- This lever of a pair of needle nose pliers passes through the other half and turns inside it. It carries one jaw and one handle.
- Datum: pivot axis at mid-thickness, x toward the tips, pliers shut.
- The other half's slot is 3 mm high, from x = -7.8 to x = 8.8, with R0.5 corners. Its cheeks end at 8.55 mm radius and are 7.2 mm over their outsides.
- The slot is opened hot, passed over this half's jaw and closed; the halves then swing shut from 90°, still unpinned.
- A 2.46 mm pin runs through this half.
- Travel is 25°, stopped by the slot's rear end.
- The opposing jaw ends at x = 32, 1.2 mm deep and 2 mm thick.
- A hard squeeze puts 150 N on the handle at x = -58 and 272 N on the tip.
- Sideways shift at the tips: 0.1 mm each way at most.
- Yearly need: 20,000. Indoor use, oiled.

Side play at the tips sets the tongue's thickness. At 2.97 mm in the 3 mm slot, the tips shift 0.03 x 32 / (2 x 8.55) = 0.06 mm each way. Both faces are ground to hold that.

The shoulders are arcs of 8.8 mm radius, 0.25 mm clear of the cheeks, so they never hold the jaws apart. The heel has a flat set at 25° that lies against the slot's end when open; its edges are chamfered 0.5 mm to clear the slot's corners. The toe stops at x = 4.8. The heel's outer corner is √(5.7² + 6.2²) = 8.4 mm from the pivot, so the tongue must shift 8.4 - 7.8 = 0.6 mm forward for the heel to swing past its stop. The toe's corner, then up to √(4.8² + 6.2²) = 7.8 mm forward of the pivot, leaves 8.8 - 7.8 = 1 mm for that.

R3.5 fillets lead into jaw and neck. Where the tongue meets the jaw it is 6.3 mm deep: 272 x 25 / (2.97 x 6.3² / 6) = 346 MPa. Forged 42CrMo4 at about 45 HRC yields near 1300 MPa. The pin hole is reamed to 2.5 mm, which gives 0.04 mm of running play.

The part in CadQuery (millimetres):

```python
"""Tongue half."""

import cadquery as cq
from math import atan2, copysign, cos, degrees, pi, radians, sin, sqrt

HEAD_W, HEAD_T, BEVEL = 12.4, 7.2, 0.9
SEAM_R, SEAM_GAP = 8.8, 0.25
SEAM_CORNER = 1.1  # rounded for the cutter
TIP_X, TIP_W, TIP_T, TIP_R = 32, 1.2, 2, 0.4
SIDE_FLAT_END, TOP_FLAT_END = 11.5, 14
JAW_FULLNESS = 2.5  # 2 is a half ellipse
JAW_RELIEF = 0.2  # degrees, so that the smooth gripping faces meet at the tips first
SLOT_REAR, SLOT_H, HEEL_X = 7.8, 3, 6.5
TOE_X = 4.8
SLOT_CORNER, SHOULDER_R = 0.5, 0.3  # inside corners of slot and tongue, rounded against cracks
OPENING = 25  # degrees, at which a land on the tongue's heel lies flat on the slot's rear end
ROOT_R = 3.5  # fillets from the tongue into jaw and neck
PIN_HOLE = 2.5
SLOT_PLAY = 0.03
NECK_ANGLE, NECK_L, NECK_W = 12, 12.5, 4.7
CROWN_R, SCOOP_R, SCOOP_AT = 4, 3.5, 6.2
BOW = [(63, -15), (140, 7.5), (56, 46)]  # arcs of the centre line: radius, angle
CORE_OUT = 2.1  # of the centre line from the neck's inner face
HANDLE = [(-6, 5.1, 7.8), (12, 4.1, 8.1), (42, 4, 8.1), (85, 3, 6.6)]
EDGE_SHARE, INNER_SHARE = 0.26, 0.08  # of the width: radius of the edges, and camber of the inner face
END_L, END_FULLNESS = 3, 1.5
SECTION_STEP = 3
SIDE, TOP = HEAD_W / 2, HEAD_T / 2
TONGUE_T = SLOT_H - SLOT_PLAY
NECK = cq.Location((-SEAM_R, SEAM_GAP, 0), (0, 0, 1), -NECK_ANGLE)  # inner face on y = 0, running toward -x
JAW = cq.Location((TIP_X, 0, 0), (0, 0, 1), JAW_RELIEF)  # gripping face on y = 0, running toward -x
HANDLE_L = sum(radius * radians(abs(angle)) for radius, angle in BOW)


def across(place):
    """The plane across a place: its x runs along the place's y, its normal along the place's x."""
    origin, ahead, out = (cq.Vector(*(place * cq.Location(p)).toTuple()[0])
                          for p in ((0, 0, 0), (1, 0, 0), (0, 1, 0)))
    return cq.Plane(origin, out - origin, ahead - origin)


def on_neck(back, out):
    """The plane across the neck, so far back from the seam and out from the inner face."""
    return across(NECK * cq.Location((-back, out, 0)))


def on_jaw(x, out=0):
    """A point on the gripping face, or so far off it."""
    return (JAW * cq.Location((x - TIP_X, out, 0))).toTuple()[0]


def superellipse(angle, fullness):
    return [copysign(abs(v) ** (2 / fullness), v) for v in (cos(radians(angle)), sin(radians(angle)))]


def jaw_back(x, angle):
    """A point on the tapering back of the jaws, at an angle round them from +y."""
    y = TIP_W + (SIDE - TIP_W) * (TIP_X - x) / (TIP_X - SIDE_FLAT_END)
    z = TIP_T / 2 + (TOP - TIP_T / 2) * (TIP_X - x) / (TIP_X - TOP_FLAT_END)
    across_jaw, up = superellipse(angle, JAW_FULLNESS)
    return cq.Vector(x, y * across_jaw, z * up)


def neck_section():
    """The end of the neck."""
    flat = NECK_W - CROWN_R + sqrt(CROWN_R ** 2 - TOP ** 2)
    return (
        cq.Workplane(on_neck(NECK_L, 0))
        .moveTo(flat, TOP)
        .lineTo(0, TOP)
        .lineTo(0, -TOP)
        .lineTo(flat, -TOP)
        .threePointArc((NECK_W, 0), (flat, TOP))
        .close()
        .val()
    )


def oval(plane, w, t):
    """A handle section: nearly flat inside, crowned toward the palm."""
    r, inner = EDGE_SHARE * w, INNER_SHARE * w
    x, y = r + inner - w / 2, t / 2 - r
    start = 2 * atan2(w - 2 * r - inner, y)
    end = pi - 2 * atan2(inner, y)
    b, top, a = ((x + r * cos(angle), y + r * sin(angle)) for angle in (start, (start + end) / 2, end))
    return (
        cq.Workplane(plane)
        .moveTo(*b)
        .threePointArc(top, a)
        # the steel has forging draft to each side of the parting
        .lineTo(-w / 2, 0)
        .lineTo(a[0], -a[1])
        .threePointArc((top[0], -top[1]), (b[0], -b[1]))
        .threePointArc((w / 2, 0), b)
        .close()
        .val()
    )


def on_handle(s):
    """The place on the centre line so far behind the neck, its x pointing back to the head."""
    place = NECK * cq.Location((-NECK_L, CORE_OUT, 0))
    for radius, angle in BOW:
        turn = min(s / radius, radians(abs(angle)))
        side = copysign(radius, angle)
        place = (place * cq.Location((0, -side, 0))
                 * cq.Location((0, 0, 0), (0, 0, 1), copysign(1, angle) * degrees(turn))
                 * cq.Location((0, side, 0)))
        s -= radius * turn
    return place


def handle_sections():
    """Sections of the steel handle behind the neck."""
    shoulder = HANDLE_L - END_L
    places = [(s, 1) for s in (*range(SECTION_STEP, int(shoulder) - 1, SECTION_STEP), shoulder - 1)]
    for angle in range(0, 90, 12):
        size, along = superellipse(angle, END_FULLNESS)
        places.append((shoulder + END_L * along, size))
    sections = []
    for s, size in places:
        a, b = next(rows for rows in zip(HANDLE, HANDLE[1:]) if s < rows[1][0])
        blend = sin(radians(90) * (s - a[0]) / (b[0] - a[0])) ** 2
        w, t = (size * (p + (q - p) * blend) for p, q in zip(a[1:], b[1:]))
        sections.append(oval(across(on_handle(s)), w, t))
    return sections


def outline(hub, corner, side, gap=0):
    """Jaw and neck, grown by a gap, joined to a hub, with rounded inside corners."""
    jaw = [on_jaw(0, gap), (0, -side), (TIP_X + 1, -side), on_jaw(TIP_X + 1, gap)]
    neck = [(0, 0), (0, side), (on_neck(SCOOP_AT, NECK_W + SCOOP_R).origin.x, side),
            on_neck(NECK_L, NECK_W + 1).origin, on_neck(NECK_L, -gap).origin, on_neck(-SEAM_R / 2, -gap).origin]
    for points in (jaw, neck):
        hub = hub.union(cq.Workplane().polyline(points).close().extrude(TOP, both=True))
    reach = SEAM_R + SEAM_CORNER
    corners = cq.selectors.BoxSelector((-reach, -SIDE / 2, -1), (reach, SIDE / 2, 1))
    return hub.edges(corners).fillet(corner)


def tongue_outline():
    land = (
        cq.Workplane()
        .transformed(rotate=(0, 0, OPENING))
        .center(-SLOT_REAR - SIDE / 2, 0)
        .rect(SIDE, HEAD_W)
        .extrude(TOP, both=True)
    )
    tongue = (
        cq.Workplane()
        .center((TOE_X - HEEL_X) / 2, 0)
        .rect(HEEL_X + TOE_X, HEAD_W)
        .extrude(TOP, both=True)
        .cut(land)
    )
    return outline(tongue, ROOT_R, SIDE)


def cheek_room():
    """The recess for a cheek on each side of the tongue."""
    side = SIDE + SHOULDER_R + SEAM_GAP
    end = sqrt(SEAM_R ** 2 - side ** 2)
    cheek = (
        cq.Workplane()
        .moveTo(end, -side)
        .threePointArc((SEAM_R, 0), (end, side))
        .lineTo(-end, side)
        .threePointArc((-SEAM_R, 0), (-end, -side))
        .close()
        .extrude(TOP, both=True)
    )
    return (
        outline(cheek, SEAM_CORNER - SEAM_GAP, side, SEAM_GAP)
        .faces("|Z")
        .edges("%CIRCLE")
        .fillet(SHOULDER_R)
        .intersect(cq.Workplane().circle(SEAM_R + SEAM_CORNER + SHOULDER_R).extrude(TOP, both=True))
        .rotate((0, 0, 0), (1, 0, 0), 180)
    )


def crown():
    """The profile of the room over the neck's crown, drawn across the neck at the scoop."""
    z = (TOP + CROWN_R) / 2
    x = -SCOOP_R - CROWN_R + sqrt(CROWN_R ** 2 - z ** 2)
    return (
        cq.Workplane(on_neck(SCOOP_AT, NECK_W + SCOOP_R))
        .moveTo(0, z)
        .lineTo(x, z)
        .threePointArc((-SCOOP_R, 0), (x, -z))
        .lineTo(0, -z)
        .close()
    )


def lever(plan):
    """A half before its joint is cut: jaw, hub, neck and handle."""
    ends = [
        cq.Wire.assembleEdges(
            [cq.Edge.makeSpline([jaw_back(x, angle) for angle in range(0, 360, 10)], periodic=True)]
        )
        for x in (-TIP_X, TIP_X)
    ]
    nose = cq.Workplane(obj=cq.Solid.makeLoft(ends)).edges(">X").fillet(TIP_R)
    return (
        plan.edges("|X")
        .chamfer(BEVEL)
        .intersect(nose)
        # the neck's crown runs out into the head in a scoop
        .cut(crown().extrude(-NECK_L))
        .cut(crown().revolve(120, (0, 0, 0), (0, 1, 0)))
        .union(cq.Workplane(obj=cq.Solid.makeLoft([neck_section(), *handle_sections()])))
    )


def make_tongue_half():
    half = lever(tongue_outline())
    recess = cheek_room()
    for z in (TOP + TONGUE_T / 2, -TOP - TONGUE_T / 2):
        half = half.cut(recess.translate((0, 0, z)))
    # the heel's land clears the corners of the slot
    land = cq.selectors.ParallelDirSelector(cq.Vector(cos(radians(OPENING)), sin(radians(OPENING)), 0))
    half = half.faces(land).edges("#Z").chamfer(SLOT_CORNER)
    return half.cut(cq.Workplane().circle(PIN_HOLE / 2).extrude(TOP, both=True))


result = make_tongue_half()
```
